At the root of a robot forearm's fork is a window 57 mm square with 10 mm corners, through which a fitter drives the screws of the joint behind. We need 500 covers a year for it. From the window's centre on the root surface, the root is a hollow curve of 29.5 mm radius about a vertical line ahead. Below the window is a recess 12 mm wide and 2 mm deep, with an M3 thread 34 mm below the centre. The wrist turns ahead of the cover, a barrel of 44.5 mm radius about an axis 74 mm from the root. Bent down by its full 120°, it also brings a 6 mm pin under its nose to 11 mm from the root at that thread, so nothing may stand far out. The place is dry and the cover carries no load.

One screw has to be enough, since a fitter removes this cover just to reach other screws. The plug is 56 mm high and 55.4 mm wide, which leaves 0.5 mm above and below and 0.8 mm at each side. The screw has 0.2 mm of play in its 3.4 mm hole, so it sets the cover's place as well as holding it in, and the window keeps the cover from turning.

Its front repeats the 29.5 mm hollow and lies flush with the root, but for the last 1.4 mm at each side. There the plug ends flat, 16 mm ahead of the root's centre and up to 3.3 mm behind the curve. A 2.5 mm wall follows that curve, so the ABS moulding cools evenly. The sides have 1° of draft.

A tongue 10 mm wide and 2.5 mm thick reaches down into the recess to the M3 screw. It stands 0.5 mm proud there, which is harmless with the wrist barrel at least 29 mm away and the wrist's pin, at full bend, still 8 mm from the tongue's tip.

The part in CadQuery (millimetres):

```python
"""Fork cover. It fills the window in the fork's root, flush with it, and is screwed down by its tongue.

The origin lies 221 mm behind the window's centre on the root surface; x points ahead, to the wrist, and z up.
"""

import cadquery as cq

CLEARANCE = {3: 3.4, 4: 4.5, 5: 5.5, 6: 6.6, 8: 9, 10: 11}  # ISO 273
COVER_WALL, COVER_GAP = 2.5, 0.5
MOULD_DRAFT = 1
FORK_ROOT = 221
FORK_HALF = 29.5
FORK_WINDOW, FORK_TONGUE, FORK_COVER_SCREW = 28.5, 10, (FORK_ROOT - 2, 0, -34)


def fork_gap(grow=0):
    start, end, radius = FORK_ROOT + FORK_HALF, 400, FORK_HALF + grow
    return (
        cq.Workplane("XY")
        .center((start + end) / 2, 0)
        .slot2D(end - start + 2 * radius, 2 * radius)
        .extrude(80, both=True)
    )


half, (x, _, z) = FORK_WINDOW - COVER_GAP, FORK_COVER_SCREW
back = FORK_ROOT - COVER_WALL - 0.5
top = 5 - half

cover = (
    cq.Workplane("YZ", origin=(back, 0, 0))
    .placeSketch(cq.Sketch().rect(2 * half, 2 * half).vertices().fillet(10))
    .extrude(FORK_ROOT + 16 - back, taper=MOULD_DRAFT)
    .intersect(fork_gap(COVER_WALL))
    .cut(fork_gap())
)
tongue = (
    cq.Workplane("YZ", origin=(x, 0, (top + z) / 2))
    .slot2D(top - z + FORK_TONGUE, FORK_TONGUE, 90)
    .extrude(FORK_ROOT + 0.5 - x)
)
screw_hole = cq.Workplane("YZ", origin=FORK_COVER_SCREW).circle(CLEARANCE[3] / 2).extrude(COVER_WALL)

result = cover.union(tongue).cut(screw_hole)
```
